- Right-hand upright of a push handle that folds down over a load deck.
- Datum: the hinge axis at its foot. Heights are above it. Left and right are as seen from the front.
- Hinge: a 14 mm sleeve across the post, between cheeks 31.75 mm apart with a 1.2 mm washer on each side.
- Rear support reaches up to 85 mm. Below 19 mm there is room behind the post for its foot to swing.
- A 22.2 mm handle tube slides inside, in a plastic guide whose collar rests on the post's top at 640 mm. The guide has M5 threads facing forward at 535 and 572 mm.
- A 7.9 mm lock pin enters from the left at 620 mm.
- Load: 150 N rearward at the grip, up to 979 mm high.
- A crossbar and a battery's supports join its left side.
- 300 a year.

The post must be hollow for the handle and deep in the direction of the pull. Rectangular steel tube of 50.8 x 28.6 x 1.5 mm does both: it takes the 22.2 mm tube with its guide, and leaves 0.8 mm of play between the washers. The greatest moment is at the top of the rear support, 150 N x 894 mm = 134 N m, which makes 44 MPa. Plain S235 is enough, and it welds well to the crossbar.

It is sawn to 654 mm, with its foot 14 mm below the hinge so that the corner swings clear.

All holes are drilled in one jig: 14.5 mm through both walls for the hinge sleeve, two of 5.5 mm in the front wall for the guide's screws, and one of 8.5 mm in the left wall for the lock pin.

CAD program (build123d, mm):

```python
"""Right post, along z. The hinge axis is at z = 44, so heights here are 44 more than in the brief; forward is -y, and left is -x."""

from build123d import *

CLEAR = {3: 3.4, 4: 4.5, 5: 5.5, 6: 6.6, 8: 9}  # clearance holes, ISO 273
POST_W = 28.575
POST_D = 50.8
POST_T = 1.5
POST_R = 2.5
HINGE, POST_FOOT, POST_TOP = (-18.6, 44), 30, 684
HINGE_SLEEVE_D = 14
CROSSBAR_V = 664
GUIDE_SCREWS_V = (579, 616)


def box_tube(w, h, wall, length, r=None):
    """Rectangular tube along z, from z = 0."""
    r = r or wall + 1
    with BuildPart() as tube:
        with BuildSketch():
            RectangleRounded(w, h, r)
            RectangleRounded(w - 2 * wall, h - 2 * wall, r - wall, mode=Mode.SUBTRACT)
        extrude(amount=length)
    return tube.part


def drilled(start, way, d, depth, point=False):
    """The room that a drill takes, with its 118 degree point if the hole is blind."""
    with BuildPart() as hole:
        with BuildSketch(Plane.XZ):
            Polygon((0, 0), (d / 2, 0), (d / 2, depth), (0, depth + point * 0.3 * d), align=None)
        revolve(axis=Axis.Z)
    return hole.part.moved(Location(Plane(start, z_dir=way)))


HINGE_HOLE, GUIDE_HOLE, PIN_HOLE = POST_HOLES = HINGE_SLEEVE_D + 0.5, CLEAR[5], 8.5
side = 1

with BuildPart() as tube:
    add(box_tube(POST_W, POST_D, POST_T, POST_TOP - POST_FOOT, POST_R).moved(Pos(0, 0, POST_FOOT)))
    add(drilled((-POST_W / 2, 0, HINGE[1]), (1, 0, 0), HINGE_HOLE, POST_W), mode=Mode.SUBTRACT)
    add([drilled((0, -POST_D / 2, v), (0, 1, 0), GUIDE_HOLE, POST_T) for v in GUIDE_SCREWS_V], mode=Mode.SUBTRACT)
    add(drilled((-side * POST_W / 2, 0, CROSSBAR_V), (side, 0, 0), PIN_HOLE, POST_T), mode=Mode.SUBTRACT)

result = tube.part
```
